This is the visible frame round the top of a robotic mower, and its rear end is a carrying handle. Datum: the joint face of the tray below it is z = 0, x runs rearward, y is from the centre line; mm. The tray slopes 8 degrees nose-down.

- Tray edge: y ±98, rear end x 409.3. Hand opening 152 wide, x 319 to 387.4.
- Screw seats in the tray at z -2: (70, ±86.5), (250, ±86.5), (345, ±86.5), (397, ±30); screws come from below.
- A cover's rim, outside at y ±81 and ending at x 333, comes down to z 18.7 and needs a ledge under it.
- In front, a leg on each side falls at 48 degrees from x -24 and ends at x -133, z -111. It must clear an elliptical housing, 72 wide and 83 high, whose level axis passes (-167, ±108, -135), skewed 27 degrees from crosswise.
- Lifting jerk at the handle: 360 N.
- Outdoors; 10,000 a year.

Legs, side rails and handle run on in one line, so I make them as one moulding. ASA keeps its colour and strength in the sun.

The section is a channel open downward, 22 mm wide and 18.5 mm high, with walls of about 2.2 to 2.6 mm. It is stiff for its weight, fills a hand, and leaves the mould in a straight pull. Its top falls outward by 7.5 mm over 15.5 mm, so rain runs off to the side. Inside that slope a 4.1 mm ledge at z 18.5 lies 0.2 mm under the cover's rim.

Eight 7.4 mm bosses hang under the roof down to the tray's seats, with pilot holes for 3.5 mm tapping screws. These holes end at z 13.5, which leaves at least 1.6 mm of roof over their ends. Run up to z 14.5, they would leave only 0.7 to 0.8 mm, which may show on top. The two rearmost stand in the grip. Fingers pull up from under the tray, so the 360 N jerk presses the joint there together and hardly pulls on these screws. The legs have no screws: they hang from the rails, end parallel to the lawn and stay 0.6 mm clear of the housings.

The model, in build123d:

```python
"""Spine frame. Its z = 0 lies 13 above the tray's joint face."""

import math
from functools import cache
from build123d import *

def sin(angle):
    return math.sin(math.radians(angle))


def cos(angle):
    return math.cos(math.radians(angle))


def tan(angle):
    return math.tan(math.radians(angle))


def twice(spots):
    """Each spot on the right and its twin on the left."""
    return [(x, side * y, *rest) for x, y, *rest in spots for side in ((1, -1) if y else (1,))]


def oblong(x0, x1, y0, y1, r=0):
    return [(x0, y0, r), (x1, y0, r), (x1, y1, r), (x0, y1, r)]


DRAFT = 1  # degrees, on walls
RIB_DRAFT = 0.6  # degrees, on ribs, bosses and bores
SLOPE = 8  # degrees; the frame and its tray fall forward by this
AXLE_Z = 112.5
FRONT_X = 129
FRONT_Y = 172.5
TOE = 27
USUAL = dict(d=3.5, boss=7.4, pilot=2.8, clear=4.0, head=6.6, high=2.9)
SEAM = AXLE_Z
BULKHEAD_X = 194
POD_A, POD_B, POD_END, POD_ROOT_Y = 36, 41.5, -37, 91  # front suspension pod: half width, half height, its end from the wheel
POD_SEAM = (-75, 0.6)  # the line round it: from the wheel, depth
RAIL_PATH = [(-153, 108.5, -146, 0), (-24, 97, -2, 45), (401, 97, -2, 50)]  # the frame's outer top edge: pillar foot, knee, handle corner
RAIL_END = 410
RAIL_SEAM = -13
RAIL_SECTION = [(-1, -11), (0, 0), (15.5, 7.5), (19.6, 7.5), (21, -11), (18.8, -11), (17.3, 4.9), (16, 4.9), (2.5, -1.7), (1.5, -11)]  # inward, up
PILLAR_STRETCH, PILLAR_FOOT = 1.5, 141
FRAME_SCREWS = twice([(70, 86.5), (250, 86.5), (345, 86.5), (397, 30)])


def pair(*solids):
    return [s for solid in solids for s in (solid, solid.mirror(Plane.XZ))]


def inset(outline, by):
    """The outline moved inward."""
    spots = [Vector(x, y) for x, y, _ in outline]
    hand = math.copysign(1, sum(a.cross(b).Z for a, b in zip(spots, spots[1:] + spots[:1])))
    moved = []
    for k, (here, (_, _, r)) in enumerate(zip(spots, outline)):
        a, b = (here - spots[k - 1]).normalized(), (spots[(k + 1) % len(spots)] - here).normalized()
        corner = here + Vector(-a.Y - b.Y, a.X + b.X) * (hand * by / (1 + a.dot(b)))
        moved.append((corner.X, corner.Y, r and max(r - by * math.copysign(1, hand * a.cross(b).Z), 0.4)))
    return moved


def rounded(corners, closed=True):
    """A wire through corners (x, y, z, radius), each rounded by its radius."""
    spots, ends = [Vector(*c[:3]) for c in corners], []
    for k, (here, corner) in enumerate(zip(spots, corners)):
        if not corner[3]:
            ends.append((here, None, here))
            continue
        a, b = (spots[k - 1] - here).normalized(), (spots[(k + 1) % len(spots)] - here).normalized()
        half, r = a.get_angle(b) / 2, corner[3]
        ends.append((here + a * (r / tan(half)), here + (a + b).normalized() * (r / sin(half) - r), here + b * (r / tan(half))))
    edges = []
    for k, (start, middle, end) in enumerate(ends):
        if middle is not None:
            edges.append(Edge.make_three_point_arc(start, middle, end))
        if closed or k + 1 < len(ends):
            following = ends[(k + 1) % len(ends)][0]
            if (following - end).dot(spots[(k + 1) % len(ends)] - spots[k]) < 1e-4:
                raise ValueError(f"the radii at {corners[k]} and the next corner overlap")
            edges.append(Edge.make_line(end, following))
    return Wire(edges)


def level(outline, z, by=0):
    """The outline as a wire at height z (a number, or one for each corner), moved inward by so much."""
    heights = z if isinstance(z, (list, tuple)) else [z] * len(outline)
    return rounded([(x, y, h, r) for (x, y, r), h in zip(inset(outline, by), heights)])


def true_faces(loft):
    """A ruled loft's faces, the flat ones as planes."""
    for face in loft.faces():
        flat = face.geom_type == GeomType.BSPLINE and face.is_planar and all(edge.length - (edge @ 1 - edge @ 0).length < 1e-7 for edge in face.edges())
        yield Face(Wire.make_polygon([edge @ 0 for edge in face.outer_wire().order_edges()])) if flat else face


def tiers(*wires):
    return Solid(Shell(list(true_faces(Solid.make_loft(wires, ruled=True))))).fix()


def stack(outline, *levels):
    """A solid through the outline at each (z, inset)."""
    return tiers(*(level(outline, z, by) for z, by in levels))


def prism(outline, z0, z1, by=0, draft=DRAFT):
    """Stands on z0 and narrows toward z1."""
    return stack(outline, (z0, by), (z1, by + abs(z1 - z0) * tan(draft)))


def pin(x, y, d, tip, root, draft=RIB_DRAFT):
    """A boss or core pin, d across at its tip and wider at its root."""
    way = Plane((x, y, tip), z_dir=(0, 0, root - tip))
    if not draft:
        return Solid.make_cylinder(d / 2, abs(root - tip), way)
    return Solid.make_cone(d / 2, d / 2 + abs(root - tip) * tan(draft), abs(root - tip), way)


def pilot(x, y, screw, mouth, floor):
    """The cored hole that a screw cuts its thread in."""
    return pin(x, y, screw["pilot"] - 0.1, floor, mouth + math.copysign(0.2, mouth - floor))


def block(x0, x1, y0, y1, z0, z1):
    return Solid.make_box(x1 - x0, y1 - y0, z1 - z0, Plane((x0, y0, z0)))


def less(solid, *tools):
    return solid.cut(*tools)


def common(solid, *tools):
    for tool in tools:
        solid = Compound((solid & tool).solids())
    return solid


SPINE = Plane((307, 0, 282), x_dir=(cos(SLOPE), 0, sin(SLOPE)), z_dir=(-sin(SLOPE), 0, cos(SLOPE))).location
ARM = Pos(FRONT_X, FRONT_Y) * Rot(0, 0, 90 + TOE)  # on the lawn under the right front wheel, x out along its axle


def pod_section(x, wall):
    return Wire([Edge.make_ellipse(POD_B - wall, POD_A - wall, Plane((x, 0, SEAM), x_dir=(0, 0, 1), z_dir=(-1, 0, 0)))])


@cache
def pod(wall, far):
    """The right suspension pod, from the level of its axis to the height far."""
    barrel = Solid.extrude(Face(pod_section(POD_END + 5, wall)), (-100, 0, 0))
    if not wall:
        x, deep = POD_SEAM
        neck = Solid.make_loft([pod_section(x + k, deep - abs(k)) for k in (1, 0, -1)], ruled=True)
        barrel = less(barrel, less(block(x - 0.9, x + 0.9, -50, 50, 60, 165), neck))
    start = SEAM + math.copysign(wall > 0, SEAM - far)
    trimmed = ARM * common(barrel, prism(oblong(-140, POD_END - wall, -50, 50), start, far))
    return common(trimmed, prism(oblong(80, BULKHEAD_X + 2 - wall, POD_ROOT_Y + wall, 200), start, far))


def rail_corners(inward, up):
    """Right half of a line along the frame, so far inside and above its outer top edge."""
    (u0, v0, w0, _), (u1, v1, w1, knee), (u2, v2, w2, corner) = RAIL_PATH
    shift = (1 - PILLAR_STRETCH) * up * (u1 - u0) / (w1 - w0)
    return [(u0, v0 - inward, w0 + PILLAR_STRETCH * up, 0), (u1 + shift, v1 - inward, w1 + up, knee), (u2 - 0.9 * inward, v2 - inward, w2 + up, corner - inward)]


def rail_line(inward, up):
    half = rail_corners(inward, up)
    return rounded(half + [(RAIL_END - inward, 0, half[-1][2], 400)] + [(u, -v, w, r) for u, v, w, r in half[::-1]], closed=False)


def rail(section):
    lines = [rail_line(*corner) for corner in section]
    flanks = [face for a, b in zip(lines, lines[1:] + lines[:1]) for face in true_faces(Shell.make_loft([a, b], ruled=True))]
    feet = [Face(Wire.make_polygon([line @ end for line in lines])) for end in (0, 1)]
    return Solid(Shell(flanks + feet)).fix()


under_roof = rail([(0.5, -20), (1, -0.8), (15.7, 6.2), (18.4, 6.2), (18.4, -20)])
with BuildPart() as frame:
    add(rail(RAIL_SECTION))
    add([common(pin(u, v, USUAL["boss"], RAIL_SEAM - 2, 8), under_roof) for u, v in FRAME_SCREWS])
    add([pilot(u, v, USUAL, RAIL_SEAM - 2, 0.5) for u, v in FRAME_SCREWS], mode=Mode.SUBTRACT)  # any higher, they may show on top
    for under in [block(100, 300, -150, 150, 50, PILLAR_FOOT)] + pair(pod(-0.6, 165)):  # the pillars' feet
        add(SPINE.inverse() * under, mode=Mode.SUBTRACT)

result = frame.part
```
